- A hand lever with an M12 stud clamps a tilting head to a 4 mm steel side plate. This part presses on the plate's outer face and slides along an arc slot 16.5 mm wide.
- From the slot, a 16 mm sleeve round the stud stands 1 mm proud of the plate. It must locate this part sideways, but never carry the clamping force.
- On the lever side lies a thrust washer, 24 mm across and 1.5 mm thick, which must stay centred and stand proud.
- Clamping force: up to 14 kN. Friction adds about 2 kN sideways.
- Dust and spatter; the plate's face must stay dry.
- 1,000 a year.

The clamping force comes down close to the stud, but the plate has a slot there. The washer must bridge it. At 30 mm across, less its chamfer, it laps each side of the slot by 6.25 mm, and 14 kN on the roughly 210 mm² that touches is 67 MPa.

Both faces are recessed. On the plate side a 16.2 mm recess, 2 mm deep, fits over the sleeve: the sleeve enters 1 mm and leaves 1 mm free, so it takes the sideways force and none of the clamping. On the lever side a recess 1 mm deep centres the thrust washer and leaves 0.5 mm of it standing out.

Of the 6 mm thickness, only 3 mm is left above the sleeve. That thin ring is why the part is turned from tempered 42CrMo4 and not from mild steel. The bore is 12.5 mm, and the outer edges have 0.5 mm chamfers.

CAD program (OpenSCAD, mm):

```openscad
// Clamp washer.

$fn = 96;

CLAMP_D = 30;
CLAMP_BORE = 12.5;
CLAMP_T = 6;
THRUST_D = 24;
THRUST_SINK = 1;
SLEEVE_D = 16;  // the sleeve round the stud; it centres this washer
SLEEVE_OUT = 1;
eps = 0.01;

module ring(outside, bore, length, edge = 0) {
    difference() {
        rotate_extrude()
            polygon([
                [0, 0],
                [outside / 2 - edge, 0],
                [outside / 2, edge],
                [outside / 2, length - edge],
                [outside / 2 - edge, length],
                [0, length]
            ]);
        translate([0, 0, -eps])
            cylinder(d = bore, h = length + 2 * eps);
    }
}

difference() {
    ring(CLAMP_D, CLAMP_BORE, CLAMP_T, 0.5);
    translate([0, 0, CLAMP_T - THRUST_SINK])
        cylinder(r = THRUST_D / 2 + 0.1, h = THRUST_SINK + eps);
    translate([0, 0, -eps])
        cylinder(r = SLEEVE_D / 2 + 0.1, h = 2 * SLEEVE_OUT + eps);
}
```
